The palm-side handle of pruning shears holds the jaw, a thumb lock and one end of the return spring. Datum: pivot axis, x back, y up, in mm; "slope" is a line rising 25° backward from the pivot.

- Jaw tang: 4 thick, from 1.5 to 5.5 off centre, top edge 11.3 above the slope; 4.1 holes at (22.4, 18.2) and (37.8, 25.4).
- Lock pawl beside the tang: 9 mm pin head at (17, 9.8), arm reaching up into the slider.
- Thumb slider: runs 4.5 along the slope on dovetail rails, 10.4 across the foot and 8.2 at the neck, with a sprung 3 mm ball to click at both ends.
- Spring capsule: round end of 6.3 radius about (36.5, 14.7), rocking 11°; mouth 10.8 across.
- Soft grip: five barbed studs, 5 to 6 mm, at x = 48.8, 72, 97, 121 and 141.
- 400 N in the palm at x = 105.
- Outdoors; 100,000 yearly.

So many seats in one lever call for a casting. I use A380 aluminium, die cast and painted, as a channel open underneath with a round back that fills the grip and carries the palm's force.

The head is 18 mm wide. The tang's slot tapers 0.6 degrees a side, so the jaw is driven home against its roof. M4 countersunk screws enter from one side and nuts sit in 7.25 mm hexagon pockets on the other, so tightening draws both cheeks onto the steel.

Dovetail tracks with 0.2 mm of play guide the slider. Two notches, 4.5 mm apart, catch its ball; the front one runs on forward 3.2 mm, out into the slot for the pawl's arm, so that the pawl and not the ball ends the travel.

The spring rocks in an oval pocket, 14.4 by 13 mm, with a spherical seat. Bosses with tapered holes take the grip's studs. The slot and pockets are cored, with draft.

CAD program (FreeCAD, mm):

```python
"""Upper handle."""

import FreeCAD as App
import Part
from FreeCAD import Vector
from math import atan, cos, degrees, radians, sin, sqrt, tan

SLOPE = App.Rotation(Vector(0, 0, 1), 25)  # along the upper handle's front slope


def at(frame, x, y):
    """The side-view place of a point that is measured in a slanted frame."""
    place = frame.multVec(Vector(x, y, 0))
    return place.x, place.y


BLADE_T = 3
JAW_T = 4
JAW_BACK = BLADE_T / 2
JAW_FACE = JAW_BACK + JAW_T
SLOPE_TOP = 13.5
TANG_TOP = 11.3
JAW_TAIL = at(SLOPE, 51.7, TANG_TOP)
UPPER_SCREWS = [at(SLOPE, 28, 7), at(SLOPE, 45, 7)]
PAWL_AT = (17, 9.8)
PAWL_BOSS_R = 5.5
PAWL_ROOM_R = PAWL_BOSS_R + 0.4  # in the upper handle, which keeps a full wall round the front screw
SLIDER_TRAVEL = 4.5
SLIDER_SPARE = 1.6
SLIDER_TAIL = 35.5
RAIL_INNER, RAIL_NECK, RAIL_FOOT, RAIL_PLAY = 2.7, 4.1, 5.2, 0.2  # half widths of its dovetail rails
NEAR_TRACK_END = 25.6
FAR_TRACK_END = 17.3
ARM_SLOT_END = 16
DETENT_AT = 25.8
DETENT_BALL_D = 3
DETENT_DEPTH = 0.6
DETENT_BALL = SLOPE_TOP - DETENT_DEPTH + DETENT_BALL_D / 2
HANDLE_W, HANDLE_EDGE_R = 18, 0.7
GATE_LAND = 1.5  # a flat on the nose, where the gate is cut off
PLAN = [(48, HANDLE_W / 2), (64, 9.8), (84, 10.5), (105, 9.7), (125, 8.4), (140, 7.1), (147.5, 5.7), (151.5, 3.5), (153, 0)]  # x, half width
SCREW_L, SCREW_SUNK, SCREW_HOLE_D, SINK_D = 16, 0.5, 4.1, 8  # DIN 965 M4, 90 degree head
NUT_H = 3.2
NUT_POCKET_AF = 7.25
NUT_TURN = 30
HEAD_Z = HANDLE_W / 2 - SCREW_SUNK
NUT_Z = HEAD_Z - (SCREW_L - NUT_H)  # screw and nut draw both cheeks onto the tang
UPPER_NOSE = at(SLOPE, 12.4, SLOPE_TOP)
UPPER_SEAM_END = (154.5, 21.8)
UPPER_BELLY = [(154.5, 11.4), (124, 14.9, 170), (92, 11.4, 120), (64, 3.2, 30), (47.3, 10, 12), (26, 8.9, 2), (23.8, 6, 4), (16, 4.6, 0.9), (12, 11.6, 20)]
TANG_DRAFT, CORE_DRAFT, TANG_PLAY = 0.6, 2, 0.3
UPPER_CORES = [
    ([(-5, -20), (JAW_TAIL[0] + 1, -20), (JAW_TAIL[0], 33), (-5, 33)], JAW_BACK, JAW_FACE, TANG_DRAFT, 0),  # the jaw's tang
    ([(-5, -20), (FAR_TRACK_END + 0.7, -20), (FAR_TRACK_END, 30), (-5, 30)], -JAW_FACE, 2, CORE_DRAFT, TANG_PLAY),  # the pawl's arm
    ([(10, -20), (30.5, -20), (30, 12), (23.2, 12, 2), (19.5, PAWL_AT[1] + PAWL_ROOM_R, PAWL_ROOM_R), (10, PAWL_AT[1] + PAWL_ROOM_R)],
     -3, 2, CORE_DRAFT, 0)]  # its boss and pin
CHANNEL_START = (49.5, 10)  # a point of its front wall
CHANNEL_RAKE = -0.04
GRIP_WALL, SPINE_WALL, SPINE_PLAY = 1.5, 1.9, 0.05
NECK_WALL, NECK_END, NECK_FADE = 1.4, 105, 40  # the channel's walls thicken toward the head
UPPER_ROWS = [
    (*at(SLOPE, 52.5, SLOPE_TOP), 45.9, 39.5), (42.7, 32, 47.8, 36.4), (46.3, 24.5, 51.9, 29), (53.5, 16.4, 58.2, 23.4),
    (62, 12.7, 64.5, 21.4), (72, 11.6, 72, 21.7), (85, 13, 83.5, 24.7), (100, 15.2, 98.5, 27.9), (115, 16.8, 114.5, 29.4),
    (130, 17.1, 130, 28.7), (141, 16.9, 141, 26.8), (147.5, 17.5, 147, 25.3), (150.5, 18.8, 150.3, 23.6), (152.2, 20.2, 152.1, 21.8)]
UPPER_STUDS = [(48.8, 22, 5.5), (72, 14, 6), (97, 19.5, 6), (121, 20.5, 6), (141, 19, 5)]  # the first holds the thumb rest
BARB = 0.8
STUD_L = 14
STUD_TAPER = 0.5
STUD_PLAY = 0.1
BOSS_WALL = 1.7
SPRING_X, POCKET_W = 36.5, 13
POCKET_ENDS, POCKET_DEPTH = (28.6, 43), 4.7  # depth from the ball's centre
BALL_Y = 14.7
BALL_R = 6.3
SEAT_PLAY = 0.15


def polygon(points):
    """A flat face with straight edges."""
    return Part.Face(Part.makePolygon([*points, points[0]]))


def path(corners):
    """The edges from the first corner to the last; a third number rounds a corner between them."""
    edges = []
    here = Vector(*corners[0][:2], 0)
    for before, corner, after in zip(corners, corners[1:], corners[2:]):
        tip = Vector(*corner[:2], 0)
        if len(corner) == 2:
            edges.append(Part.makeLine(here, tip))
            here = tip
            continue
        r = corner[2]
        back = (Vector(*before[:2], 0) - tip).normalize()
        ahead = (Vector(*after[:2], 0) - tip).normalize()
        half = back.getAngle(ahead) / 2
        start, end = tip + back * (r / tan(half)), tip + ahead * (r / tan(half))
        middle = tip + (back + ahead).normalize() * (r / sin(half) - r)
        edges += [Part.makeLine(here, start), Part.Arc(start, middle, end).toShape()]
        here = end
    return [*edges, Part.makeLine(here, Vector(*corners[-1][:2], 0))]


def across(frame, x, section, length):
    """A bar along a slanted frame; its section is given by the height and Z."""
    face = polygon([frame.multVec(Vector(x, y, z)) for y, z in section])
    return face.extrude(frame.multVec(Vector(length, 0, 0)))


def rail(side, start, end_x, inner, play=0):
    """One of the slider's dovetail rails or, with play, its track."""
    foot = TANG_TOP + RAIL_PLAY - 2 * play
    section = [(foot, inner - play), (foot, RAIL_FOOT + play), (TANG_TOP + 0.8 + play / 2, RAIL_FOOT + play), (SLOPE_TOP - 0.7 + play / 2, RAIL_NECK + play),
               (SLOPE_TOP + 0.5, RAIL_NECK + play), (SLOPE_TOP + 0.5, inner - play)]
    bar = across(SLOPE, start, [(y, side * z) for y, z in section], SLIDER_TAIL)
    return bar.common(Part.makeBox(100, 200, 100, Vector(end_x - 100, -100, -50)))


def plan_side(side):
    """The handle's outline from above, on one side."""
    curve = Part.BSplineCurve()
    curve.interpolate(
        Points=[Vector(x, 0, side * w) for x, w in PLAN],
        InitialTangent=Vector(1, 0, 0),
        FinalTangent=Vector(0, 0, -side),
    )
    return curve


plan_curve = plan_side(1)


def half_width(x):
    if x <= PLAN[0][0]:
        return HANDLE_W / 2
    low, high = plan_curve.FirstParameter, plan_curve.LastParameter
    for _ in range(40):
        middle = (low + high) / 2
        if plan_curve.value(middle).x < x:
            low = middle
        else:
            high = middle
    return plan_curve.value(low).z


def crowned(rows, wall=0, reach=0, neck=0):
    """A round-backed body through a grip's sections, less a wall. It starts 1 inside the handle, and runs on by reach, with draft."""
    sections = []
    for x, y, crown_x, crown_y in rows:
        seam, rise = Vector(x, y, 0), Vector(crown_x - x, crown_y - y, 0)
        fade = min(1, max(0, NECK_END - x) / NECK_FADE)
        w, h = half_width(x) - wall - neck * fade, rise.Length - wall - neck * fade + 1
        rise.normalize()

        def point(z, high):
            return seam + rise * (high - 1) + Vector(0, 0, z)

        half = [(w, 0), (0.97 * w, 0.9 * h), (0.75 * w, 1.15 * h)]
        poles = [point(z, high) for z, high in half] + [point(-z, high) for z, high in half[::-1]]
        arch = Part.BezierCurve()
        arch.setPoles(poles)
        foot = [point(side * (w + 0.05 * reach), -reach) for side in (-1, 1)] if reach else []
        base = Part.makePolygon([poles[-1], *foot, poles[0]])
        sections.append(Part.Wire([arch.toShape(), *base.Edges]))
    return Part.makeLoft(sections, True, False, False, 8)


def cone(x, y, r1, r2, height):
    """A cone that stands upright in the middle of the handle."""
    return Part.makeCone(r1, r2, height, Vector(x, y, 0), Vector(0, 1, 0))


def channel(rows, studs):
    """The handle's hollow, round the bosses for the grip's studs."""
    room = Part.makeBox(200, 200, 200, Vector(0, -100, -100))
    room = room.rotated(Vector(0, 0, 0), Vector(0, 0, 1), degrees(atan(CHANNEL_RAKE))).translated(Vector(*CHANNEL_START, 0))
    hollow = crowned(rows[2:-2], GRIP_WALL + SPINE_WALL, 12, NECK_WALL).common(room)
    for x, seat, d in studs:
        hollow = hollow.cut(cone(x, seat, d / 2 + BOSS_WALL, d / 2 + BOSS_WALL + STUD_TAPER, STUD_L))
        if x < CHANNEL_START[0]:  # a well for the barb, turned so that its seam lies in the hollow
            well = cone(x, 0, d / 2 + BARB + 2 * STUD_TAPER, d / 2 + BARB + 0.3, seat)
            hollow = hollow.fuse(well.rotated(Vector(x, 0, 0), Vector(0, 1, 0), 45))
    return hollow


def core(corners, z0, z1, angle, frame, root, depth=-60):
    """A slot in a handle's head, which opens from its root with draft."""
    spread = abs(depth) * tan(radians(angle))
    section = [(root, z0), (root, z1), (root + depth, z1 + spread), (root + depth, z0 - spread)]
    sketch = Part.Face(Part.Wire(path([*corners, corners[0]]))).translated(Vector(0, 0, -HANDLE_W / 2))
    return sketch.extrude(Vector(0, 0, HANDLE_W)).common(across(frame, -30, section, 100))


def upper_cores():
    cores = [core(*sizes, SLOPE, TANG_TOP + play) for *sizes, play in UPPER_CORES]
    for side, end_x in ((1, NEAR_TRACK_END), (-1, FAR_TRACK_END)):
        cores += [rail(side, 8, end_x, RAIL_INNER, RAIL_PLAY), rail(side, 8, ARM_SLOT_END, 0, RAIL_PLAY)]
    return cores


def detent_notches():
    """The front one runs out forward, so that the pawl and not the ball ends the travel."""
    r = DETENT_BALL_D / 2
    k = r * sqrt(0.5)
    front = DETENT_AT - 2 * SLIDER_SPARE

    def point(x, y):
        return Vector(*at(SLOPE, x, DETENT_BALL + y), 0)

    outline = Part.Wire([
        Part.Arc(point(front - r, 0), point(front - k, k), point(front, r)).toShape(),
        Part.makeLine(point(front, r), point(DETENT_AT, r)),
        Part.Arc(point(DETENT_AT, r), point(DETENT_AT + k, k), point(DETENT_AT + r, 0)).toShape(),
        Part.makeLine(point(DETENT_AT + r, 0), point(front - r, 0)),
    ])
    notch = Part.Face(outline).revolve(point(0, 0), Vector(*at(SLOPE, 1, 0), 0), 360)
    return notch.fuse(Part.makeSphere(r, point(DETENT_AT + SLIDER_TRAVEL, 0)))


def spring_pocket():
    """An oval pocket with a round seat, in which the capsule rocks."""
    (front, rear), floor = POCKET_ENDS, BALL_Y + POCKET_DEPTH
    depth = floor - 8
    seat = Part.makeSphere(BALL_R + SEAT_PLAY, Vector(SPRING_X, BALL_Y - SEAT_PLAY, 0)).common(
        Part.makeBox(20, 20, 20, Vector(SPRING_X - 10, floor, -10))
    )
    r = POCKET_W / 2
    floor_r = r - depth * tan(radians(2))
    start, end = front + r, rear - r

    def section(x, low):
        return polygon([Vector(x, floor - depth, low * r), Vector(x, floor - depth, r), Vector(x, floor, floor_r), Vector(x, floor, low * floor_r)])

    middle = section(start, -1).extrude(Vector(end - start, 0, 0))
    ends = [section(x, 0).revolve(Vector(x, 0, 0), Vector(0, side, 0), 180) for x, side in ((start, -1), (end, 1))]
    return middle.multiFuse([*ends, seat])


def nut_pocket():
    """A hexagon pocket, which opens downward with draft and round corners."""
    depth = HANDLE_W / 2 + NUT_Z + 0.5
    spread = depth * tan(radians(1))
    flat = NUT_POCKET_AF / 2
    half_side = flat * tan(radians(30))
    r = flat / cos(radians(30))
    hexagon = polygon([Vector(r * cos(radians(a)), r * sin(radians(a)), 0) for a in range(30, 390, 60)])
    side = polygon([
        Vector(flat, -half_side, 0), Vector(flat + spread, -half_side, -depth), Vector(flat, -half_side, -depth)
    ]).extrude(Vector(0, 2 * half_side, 0))
    corner = Part.makeCone(spread, 0, depth, Vector(flat, half_side, -depth), Vector(0, 0, 1), 60)
    pocket = hexagon.extrude(Vector(0, 0, -depth)).multiFuse([
        piece.rotated(Vector(0, 0, 0), Vector(0, 0, 1), turn) for turn in range(0, 360, 60) for piece in (side, corner)
    ])
    return pocket.rotated(Vector(0, 0, 0), Vector(0, 0, 1), NUT_TURN - 30)


def screw_seats(screws):
    """Countersinks on one side and hexagon pockets on the other."""
    r, sink, rim = SCREW_HOLE_D / 2, SINK_D / 2, -SCREW_SUNK - 0.2
    section = [(0, 0.5), (sink, 0.5), (sink, rim), (r, rim - sink + r), (r, -HANDLE_W), (0, -HANDLE_W)]
    hole = polygon([Vector(x, 0, z) for x, z in section]).revolve(Vector(0, 0, 0), Vector(0, 0, 1), 360)
    pocket = nut_pocket()
    seats = []
    for x, y in screws:
        seats.append(hole.translated(Vector(x, y, HANDLE_W / 2)))
        seats.append(pocket.translated(Vector(x, y, NUT_Z)))
    return seats


def handle(side_view, rows, studs, *hollows):
    """A die-cast channel, whose round back fills the grip."""
    x, w = PLAN[0]
    head = Part.makePolygon([Vector(x, 0, -w), Vector(0, 0, -w), Vector(0, 0, w), Vector(x, 0, w)])
    outline = plan_side(1)
    outline.join(plan_side(-1))
    plan = Part.Face(Part.Wire([outline.toShape(), *head.Edges])).translated(Vector(0, -60, 0))
    body = side_view.extrude(Vector(0, 0, 2 * HANDLE_W)).common(plan.extrude(Vector(0, 120, 0)))
    edges = [
        e for e in body.Edges
        if e.BoundBox.XLength > 0.01 or e.BoundBox.YLength > 0.01 and e.CenterOfMass.x < 20
    ]
    body = body.makeFillet(HANDLE_EDGE_R, edges).fuse(crowned(rows[1:-1], GRIP_WALL + SPINE_PLAY))
    for hollow in (channel(rows, studs), *hollows):
        body = body.cut(hollow)
    for x, seat, d in studs:
        body = body.cut(cone(x, seat, d / 2 + STUD_PLAY, d / 2 + STUD_PLAY + STUD_TAPER, STUD_L))
    return body.removeSplitter()


seam = [row[:2] for row in UPPER_ROWS] + [UPPER_SEAM_END]
nose = (UPPER_NOSE[0], UPPER_NOSE[1] - GATE_LAND)
seam_curve = Part.BSplineCurve()
seam_curve.interpolate(Points=[Vector(x, y, 0) for x, y in seam])
side_view = Part.Wire([seam_curve.toShape(), *path([UPPER_SEAM_END, *UPPER_BELLY, nose, UPPER_NOSE, seam[0]])])
side_view = Part.Face(side_view).translated(Vector(0, 0, -HANDLE_W))

result = handle(side_view, UPPER_ROWS, UPPER_STUDS, *upper_cores(), detent_notches(), spring_pocket(), *screw_seats(UPPER_SCREWS))
Part.show(result)
```
